- Lifts one corner of a four-rotor toy, turning anticlockwise seen from above. Lift: 3.9 g in hover, at least 6.6 g at full throttle.
- Datum: the motor's front face, on the shaft axis, z up.
- Shaft: 0.8 mm across, ends at z 5.0. The motor's fixed nose ends at z 0.4.
- The shell round the nose has a 4.2 mm hole and ends at z 0.9. A removable guard outside it rises to z 1.6. The shell's crown, 25 mm away, is at z 3.7.
- The next shafts are 35.5 mm away and carry equal propellers. Nothing may stand above z 11.3.
- Motor: 0.3 mN m at 40,000 rpm.
- It strikes walls and fingers, and the owner replaces it by hand without tools.
- 400,000 a year.

A 32 mm diameter leaves 3.5 mm to the next disc. Polypropylene bends when a blade strikes something, and injection moulding gives the twisted blades and the hub in one shot.

The two blades are 0.7 mm thick and up to 5 mm wide. Their angle falls from 26° at 3 mm radius to 13° at the tip, where the air meets them faster. At 40,000 rpm the root carries a pull of about 3 MPa. Lift is to be tested.

The hub is 7 mm tall and carries the blades 5 mm up, clear of guard and crown. Its blind bore is 4.2 mm deep, so the shaft's end stops it 0.4 mm above the motor's nose. The bore is 0.75 ± 0.03 mm. Even at 0.78 mm it is tight on the shaft, and the propeller needs no screw or glue.

The model, in build123d:

```python
"""Orange propeller. Two blades on a tall hub; it lifts when it turns anticlockwise seen from above.
Here z = 0 is the hub's lower end, 0.8 above the motor's front face."""

from math import cos, radians, tan
from build123d import *

DRAFT = 1
COLLAR_TOP = 16.6
LIP_T = 0.9
MOTOR_Z = COLLAR_TOP - LIP_T
SHAFT_OUT = 5
PROP_D, PROP_Z = 32, 16.5
HUB_D, HUB_H, HUB_TOP_R = 3, 7, 1
HUB_BORE_D = 0.75
HUB_BORE_L = MOTOR_Z + SHAFT_OUT - PROP_Z  # the shaft's end stops the hub clear of the motor's nose
BLADE_Z = 5
BLADE = [(0.8, 2.3, 28), (3, 3.2, 26), (6, 4.4, 22), (9, 5, 18), (12, 4.7, 15), (14, 3.9, 14), (15.3, 2.6, 13), (PROP_D / 2, 1, 13)]  # radius, chord in plan, blade angle
BLADE_T = 0.7  # the thinnest that PP fills
CAMBER = 0.03


def turned(points, rounds=()):
    """A solid of revolution about z from (radius, z) corners; rounds: (corner number, radius)."""
    with BuildPart() as solid:
        with BuildSketch(Plane.XZ) as profile:
            with BuildLine():
                Polyline(points, close=True)
            make_face()
            for corner, radius in rounds:
                fillet(profile.vertices().sort_by_distance((*points[corner], 0))[0], radius)
        revolve(axis=Axis.Z)
    return solid.part


def blade_section(radius, chord, angle):
    """A cambered plate with round edges, across the blade; its leading edge is at +y, and high."""
    slope, half = tan(radians(angle)), BLADE_T / 2 / cos(radians(angle))
    flat = chord / 2 - min(0.5, chord / 3)

    def point(y, side):
        return Vector(radius, y, BLADE_Z + slope * y + CAMBER * chord * (1 - (y / flat) ** 2) * abs(side) + side * half)

    back, face = (Edge.make_three_point_arc(*(point(side * y, side) for y in (-flat, 0, flat))) for side in (1, -1))
    nose = Edge.make_spline([back @ 1, point(chord / 2, 0), face @ 0], [back % 1, (0, 0, -1), face % 0])
    tail = Edge.make_spline([face @ 1, point(-chord / 2, 0), back @ 0], [face % 1, (0, 0, 1), back % 0])
    return Face(Wire([back, nose, face, tail]))


lean = tan(radians(DRAFT))
waist = (BLADE_Z - 1.2, BLADE_Z + 0.7)
sections = [blade_section(*row) for row in BLADE]
with BuildPart() as blade:
    loft(sections)
with BuildPart() as prop:
    add(turned([(HUB_BORE_D / 2 + 0.15, 0), (HUB_D / 2 - lean * waist[0], 0), (HUB_D / 2, waist[0]), (HUB_D / 2, waist[1]), (HUB_D / 2 - 0.03, HUB_H), (0, HUB_H),
                (0, HUB_BORE_L), (HUB_BORE_D / 2, HUB_BORE_L), (HUB_BORE_D / 2, 0.3)], [(4, HUB_TOP_R)]))
    with PolarLocations(0, 2):
        add(blade)

result = prop.part
```
